A delivery robot's levelling drive needs a part that holds its motor in line with a strain wave reducer, whose flange sits on the front of a 10 mm bracket while its 90 mm round body reaches 27.5 mm back from that seat. Measured back from the same seat, the part bears on the bracket at 10 mm, where the twelve M4 screws on a 102 mm circle that also hold the reducer, against up to 176 N m, come through and reach 11 mm further, and offers a face at 60 mm to the motor, which has a 50 mm pilot 3 mm high and four M3 screws on a 77 mm circle that enter by 6.5 mm. A coupling 44 mm across spins inside, the motor weighs about 2 kg and reacts with up to 3.5 N m, and 40 are needed a year.

Reducer and motor must share one axis, so I turn this from 6061 bar and bore both pilots in one chucking. The 90.04 mm bore slides over the reducer's body and centres on it; the 50 mm bore takes the motor's pilot.

The flange is 114 mm across and 16 mm thick, so the M4 screws find their full 11 mm of thread. Behind it the body drops to 96 mm, which leaves a 3 mm wall, and the 90 mm bore clears the coupling by 23 mm all round. The end is 8 mm thick, enough for the M3 screws' 6.5 mm.

The motor's load is small: 3.5 N m on a radius of 38.5 mm is 91 N, or 23 N on each of the four motor screws. The M4 threads carry more, since they clamp the reducer too: 176 N m on a radius of 51 mm is 3.5 kN, or 288 N on each of the twelve screws, which at a friction of 0.15 takes 1.9 kN of clamping force. Their 11 mm of thread in 6061-T6 bears about 11 kN, with half of the 138 mm² round each screw in shear at 160 MPa. A closed round wall also carries the overhanging motor without ribs.

CAD program (CadQuery, mm):

```python
"""Bell. z = 0 is the reducer's seat, and the motor lies toward -z."""

import cadquery as cq

EDGE = 0.5  # chamfer at the mouths of the bores and the flange's front rim
GEAR_PILOT = 50
MOTOR_PCD = 77
WAVE_PCD = 102
WAVE_D = 90
BELL_D = 114
BELL_Z = -60
BELL_END = 8
CROSS_T = 10


def eased(points):
    """A turned profile (r, z); a third number chamfers that corner."""
    out = []
    for k, (r, z, *cut) in enumerate(points):
        here = cq.Vector(r, z)
        if cut:
            for p in (points[k - 1], points[(k + 1) % len(points)]):
                end = here + (cq.Vector(*p[:2]) - here).normalized() * cut[0]
                out.append((end.x, end.y))
        else:
            out.append((r, z))
    return out


BELL = [
    (WAVE_D / 2 + 0.02, -CROSS_T, EDGE),
    (BELL_D / 2, -CROSS_T, EDGE),
    (BELL_D / 2, -CROSS_T - 16, 1),
    (WAVE_D / 2 + 3, -CROSS_T - 16),
    (WAVE_D / 2 + 3, BELL_Z, 1),
    (GEAR_PILOT / 2, BELL_Z, EDGE),
    (GEAR_PILOT / 2, BELL_Z + BELL_END),
    (WAVE_D / 2 + 0.02, BELL_Z + BELL_END),
]


def make_bell():
    bell = cq.Workplane("XZ").polyline(eased(BELL)).close().revolve(360, (0, 0), (0, 1))
    wave_holes = (
        cq.Workplane("XY", origin=(0, 0, -CROSS_T))
        .polarArray(WAVE_PCD / 2, 0, 360, 12)
        .circle(4 / 2)
        .extrude(-16)
    )
    motor_holes = (
        cq.Workplane("XY", origin=(0, 0, BELL_Z))
        .polarArray(MOTOR_PCD / 2, 45, 360, 4)
        .circle(3 / 2)
        .extrude(BELL_END)
    )
    return bell.cut(wave_holes).cut(motor_holes)


result = make_bell()
```
